A single suction cup is to hang beside the axis of a robot's tool flange, and this part carries it. The flange has four M6 threads on a 50 mm circle at 45° to the x axis, 8.5 mm deep, and a 6 mm pin at x = 25 that stands out 4 mm. Its 63 mm face stands 6.5 mm proud of a 95 mm body. The cup's stem has an 18 mm seat and one M6 thread, 43 mm from the axis at 199°; its screw comes from the flange's side, with a head 10 mm across and 6 mm high. The stem leans 9°, and the cup's lip is about 93 mm below the seat. The cup pulls with at most 24 N. Light wash-down; 600 a year.

The load is small, so a flat plate is enough: 5 mm of 5052 sheet, cut by laser and anodised black. A 68 mm disc covers the flange's face and its four screws, and an 18 mm wide arm, as wide as the stem's seat, reaches out to the cup.

The arm is weakest where it leaves the disc. Even with the stem's lean the pull acts about 21 mm beyond that line: 24 N × 21 mm / 75 mm³ = 7 MPa.

At 43 mm radius the stem's screw head lies outside the flange's raised face and fits into the 6.5 mm step behind it with 0.5 mm to spare, so the plate needs no counterbore. With 5 mm of plate, M6 x 12 screws reach 7 mm into the flange's threads. The screw holes are 6.6 mm, and a 6.3 mm hole over the pin makes the plate go back the same way round.

CAD program (CadQuery, mm):

```python
"""Tool plate."""

import math
import cadquery as cq

CLEARANCE = {2.5: 2.9, 3: 3.4, 4: 4.5, 5: 5.5, 6: 6.6, 12: 13.5}
ISO_CIRCLE = 50
ISO_PIN = 6
TOOL_PLATE, TOOL_PLATE_D = 5, 68
CUP_OFFSET, CUP_ANGLE = 43, 199
HOLDER_NECK = 18


def polar(r, angle):
    return (r * math.cos(math.radians(angle)), r * math.sin(math.radians(angle)))


def angles(count, start=0):
    return [start + k * 360 / count for k in range(count)]


def bolt_circle(d, count, start=0):
    return [polar(d / 2, a) for a in angles(count, start)]


neck = (
    cq.Workplane("XY")
    .pushPoints([polar(CUP_OFFSET / 2, CUP_ANGLE)])
    .slot2D(CUP_OFFSET + HOLDER_NECK, HOLDER_NECK, CUP_ANGLE)
    .extrude(TOOL_PLATE)
)

plate = (
    cq.Workplane("XY")
    .circle(TOOL_PLATE_D / 2)
    .extrude(TOOL_PLATE)
    .union(neck)
    .faces(">Z")
    .workplane(origin=(0, 0, 0))
    .pushPoints(bolt_circle(ISO_CIRCLE, 4, 45) + [polar(CUP_OFFSET, CUP_ANGLE)])
    .hole(CLEARANCE[6])
    .pushPoints([(ISO_CIRCLE / 2, 0)])
    .hole(ISO_PIN + 0.3)
)

result = plate
```
